Under each of the two drawers in our chest we want a closed floor, to keep dust out and to stop anyone reaching a locked drawer from the one above. It carries no drawer. At 300 chests that is 600 a year, and I'd like one part for both levels.

It sits between a front and a rear rail whose inner edges are at y = 78 and y = 464, measured from the neck face. Both rails have a groove 12 mm deep and 4.2 mm high. The corner posts stand at y = 66 and y = 476, level with the groove bottoms, and the panel may run out sideways between them. The curved side panels limit it there: x = ±501 at the lower level, ±535 at the upper. Drawers are up to 840 mm wide outside. Rooms are heated, so wood moves.

The grooves take a 4 mm sheet, and over this width solid wood would shrink and split or rattle. Plywood stays put, and the panel is a plain sawn rectangle with no further work.

Its depth is 409 mm. That fills both grooves and leaves 0.5 mm at each end, so the rails close on their joints before they reach the panel.

The width is 998 mm, set by the lower level, where it comes within about 2 mm of the side panels. The same part at the upper level leaves about 36 mm open at each side. That gap lies well outside the drawers, and I accept it to have one part instead of two, but whether anything can be fished out through it has to be tested.

The model, in CadQuery:

```python
"""Dust panel, centred on the origin. In the chest its middle lies at y = 271, measured from the neck face."""

import cadquery as cq

FRONT_POST_BACK, REAR_POST_FACE = 66, 476
END_PLAY = 0.5
SIDE_SPAN = REAR_POST_FACE - FRONT_POST_BACK
DUST_W, DUST_T = 998, 4  # the dust panels reach out between the posts, the lower one to the side panels

result = cq.Workplane("XY").box(DUST_W, SIDE_SPAN - 2 * END_PLAY, DUST_T)
```
